- Carries a gripper head and slides 20 mm into a sleeve without turning. Datum: the face that meets the head.
- Head: an 8 mm bore 4.5 mm deep on the axis; an M5 screw reaching 8 mm past the datum; a 2 mm dowel, 6 mm off the axis, standing out 3 mm.
- Sleeve: 14.5 mm bore, mouth 37.2 mm from the datum when extended. Three 2 mm round keys, 16 mm long, start there on a 15.1 mm circle, 120° apart.
- Inward stop: a flat ring of 14 mm outside diameter, 79.5 mm from the datum when extended.
- Spring: 10.5 mm outside, 38 mm long when home; it must fit inside.
- A tail rod with an M6 stud, 9 mm long, seats 21.5 mm from the datum.
- Loads: 200 N inward, 3.8 N m of twist, 4.4 N m of bending at the sleeve's mouth, about 3 kN of pull from the tail rod at the outward stop.
- Turn within 1° either way. 500 a year, in lint.

With the stop 79.5 mm away and 20 mm to travel, the shaft ends 59.5 mm from the datum. The spring needs 38 mm of that, so the end is bored 11 mm wide and 38 mm deep. The bore's floor falls at 21.5 mm, where the tail rod seats in an M6 thread 10.5 mm deep.

The material is 6061-T6, light and hard anodised for sliding. The outside is turned on a centre before the hollowing, while the bar is stiff. At 14.4 mm it has 0.1 mm of play in the sleeve before coating.

Three keyways, 2.2 mm wide for 2 mm keys, allow for indexing errors and coating, and the head turns about 0.7° either way. They leave 0.95 mm of wall over the spring. They begin 10 mm from the datum and run out at the inner end, so the keys can enter.

A 7.92 mm pilot centres the head. The 16 mm shoulder gives it a wider seat and leaves room for the dowel's hole.

CAD program (build123d, mm):

```python
"""Shaft."""

from math import radians, tan
from build123d import *

SHANK_TRAVEL = 20
PITCH = {3: 0.5, 4: 0.7, 5: 0.8, 6: 1}
DRILL_POINT = 140
COATED_FIT = 0.08
LEAD_IN = 0.3
DOWEL_HOLE = 3.5
SHAFT_DOWEL_HOLE = 2.1
SLEEVE_L = 40
COLLAR_L = 8.5
CAP_T = 3.5
SHAFT_D, SHAFT_PLAY, SHAFT_FREE, SHOULDER_D, SHOULDER_L = 14.5, 0.1, 28, 16, 8
GROOVE_ANGLES, GROOVE_D, GROOVE_START = (90, 210, 330), 2.2, 3  # wide enough for all three keys after indexing and anodising
KEY_CIRCLE = 15.1
PILOT_D = 8
PILOT_L = 4
SHANK_DOWEL_Y = 6
SHANK_THREAD = 14
STUD_D = 6
STUD_THREAD = 10.5
STUD_DRILL = 12
BUSH_L = 4
BUSH_FLANGE = 1
SPRING_ROOM, SPRING_ROOM_L = 11, 38  # in the hollow shaft
COLLAR_Z = CAP_T + SLEEVE_L
BLOCK_Z = COLLAR_Z + COLLAR_L + SHAFT_FREE + SHOULDER_L
SPRING_Z = CAP_T + BUSH_L + BUSH_FLANGE
SHAFT_L = BLOCK_Z - SPRING_Z - SHANK_TRAVEL
UP = (Align.CENTER, Align.CENTER, Align.MIN)
DOWN = (Align.CENTER, Align.CENTER, Align.MAX)
FLIP = Rot(180, 0, 0)


def core(size):
    """The tap drill of a metric thread."""
    return size - PITCH[size]


def point(d):
    """The length of a drill's point."""
    return d / 2 / tan(radians(DRILL_POINT / 2))


def bored(d, depth, edge=LEAD_IN):
    """A flat-bottomed hole with a lead-in, down from each current location."""
    Cylinder(d / 2, depth, align=DOWN, mode=Mode.SUBTRACT)
    if edge:
        Cone(d / 2, d / 2 + edge, edge, align=DOWN, mode=Mode.SUBTRACT)


def drilled(d, depth, edge=0):
    """A blind hole that ends in the drill's point."""
    bored(d, depth, edge)
    with Locations((0, 0, -depth)):
        Cone(0, d / 2, point(d), align=DOWN, mode=Mode.SUBTRACT)


def tapped(size, thread, depth, edge=0):
    """A blind tapped hole."""
    drilled(core(size), depth)
    bored(size, thread, edge)


def circles(part, radius, z):
    """The circular edges of that radius at that height."""
    return part.edges().filter_by(GeomType.CIRCLE).filter_by(lambda e: abs(e.radius - radius) < 1e-4 and abs(e.arc_center.Z - z) < 1e-4)


r, pilot = (SHAFT_D - SHAFT_PLAY) / 2, (PILOT_D - COATED_FIT) / 2
with BuildPart() as shaft:
    Cylinder(pilot, PILOT_L, align=UP)
    Cylinder(SHOULDER_D / 2, SHOULDER_L, align=DOWN)
    Cylinder(r, SHAFT_L, align=DOWN)
    chamfer(circles(shaft, pilot, PILOT_L) + circles(shaft, SHOULDER_D / 2, -SHOULDER_L) + circles(shaft, r, -SHAFT_L), LEAD_IN)
    # Three keyways, open at the inner end
    for angle in GROOVE_ANGLES:
        with Locations(Rot(0, 0, angle) * Pos(KEY_CIRCLE / 2, 0, -SHOULDER_L - GROOVE_START)):
            Sphere(GROOVE_D / 2, rotation=(0, 90, 0), mode=Mode.SUBTRACT)
            Cylinder(GROOVE_D / 2, SHAFT_L, align=DOWN, mode=Mode.SUBTRACT)
    with Locations((0, 0, PILOT_L)):
        Hole(core(5) / 2)
        bored(5, SHANK_THREAD, 0)
    with Locations((0, SHANK_DOWEL_Y, 0)):
        drilled(SHAFT_DOWEL_HOLE, DOWEL_HOLE, LEAD_IN)
    # Spring room, with the tail rod's thread in its floor
    with Locations(Pos(0, 0, -SHAFT_L) * FLIP):
        bored(SPRING_ROOM, SPRING_ROOM_L)
        tapped(STUD_D, SPRING_ROOM_L + STUD_THREAD, SPRING_ROOM_L + STUD_DRILL)

result = shaft.part
```
